We need a fixed guide that leads a robot's cable trunk up through its hollow swivel axis and keeps the gear grease away from the cables.

Datum: underside of the column's web, z up, on the swivel axis.
- The web is 28 mm thick and has an 80 mm bore. Its underside has four M6 threads at radius 51, at 45°, and a recess 84.8 across and 4 deep for an 80 × 3 O-ring.
- A turning sleeve with an 86 mm bore surrounds the guide from z = 43 to 190.
- A lip seal for 80 mm turns on it at z = 193 to 200.
- Above the seal, the turntable's floor has a collar with an 86 mm bore, which rises round the guide to z = 213. The guide must end above it, with open room beyond.
- A plastic (acetal) liner with a 70.08 mm spigot, 25 long, is pressed into each end.

It carries no load but rubbing cables and seal drag, at 100°/s. Grease outside, dry inside. 400 a year.

The seal and the liners fix the two diameters, so this is a thin tube with a flange. I turn it from hollow bar in C45, which saves boring out the core, plunge-grind the seal's track from z = 190 to 203 to Ra 0.2 to 0.8 µm, and oil it. Turning marks there would wear the lip and carry grease past it.

The shank is 79.9 mm, an easy fit in the 80 mm bore. It leaves 3 mm all round inside the turning sleeve. The bore is 69.7 mm, and the wall is 5.1 mm.

A plain 70 mm bore would leave the liners only 0.08 mm of interference, which is too little. On this diameter acetal shrinks about 0.007 mm more than steel for each degree, so they would be loose once it is 12 °C colder than when they were pressed in, and the lower one could drop out. The bore of 69.7 mm gives 0.38 mm, or about 0.5%, as is usual for acetal bushes.

The shank is 215 mm long. It passes the seal and ends 2 mm above the turntable's collar, so grease that gets past the lip spills over the collar before it reaches the bore.

The flange below is 120 mm across and 8 thick. It has four 6.6 mm holes at radius 51 and closes the O-ring's recess with its flat face.

All end edges have 1.5 mm chamfers. They lead the liners in and keep the seal's lip whole when it slides over the top.

The part in CadQuery (millimetres):

```python
"""Cable tube."""

import cadquery as cq

PLAY = 0.04  # off a turned spigot or a running shaft
CLEAR = {3: 3.4, 4: 4.5, 5: 5.5, 6: 6.6, 8: 9, 10: 11, 12: 13.5, 16: 17.5, 20: 22}
CABLE_TUBE = [(120, -8, 0), (80, 0, 215)]
CABLE_TUBE_BORE = 69.7  # 0.38 under the acetal liners' spigots, which shrink more than steel in the cold
CABLE_TUBE_BOLTS = (51, 45, 360, 4)  # radius, first angle, sweep, count

(flange, shank) = CABLE_TUBE
lead = 1.5
bottom, top = flange[1], shank[2]
flange_r = flange[0] / 2
shank_r = (shank[0] - 2.5 * PLAY) / 2
bore_r = CABLE_TUBE_BORE / 2

# The section of the turned piece, with a lead-in at each end
tube = (
    cq.Workplane("XZ")
    .polyline([
        (flange_r - lead, bottom),
        (flange_r, bottom + lead),
        (flange_r, flange[2]),
        (shank_r, shank[1]),
        (shank_r, top - lead),
        (shank_r - lead, top),
        (bore_r + lead, top),
        (bore_r, top - lead),
        (bore_r, bottom + lead),
        (bore_r + lead, bottom),
    ])
    .close()
    .revolve(360, (0, 0, 0), (0, 1, 0))
)

bolt_holes = (
    cq.Workplane("XY", origin=(0, 0, bottom))
    .polarArray(*CABLE_TUBE_BOLTS)
    .circle(CLEAR[6] / 2)
    .extrude(flange[2] - bottom)
)

result = tube.cut(bolt_holes)
```
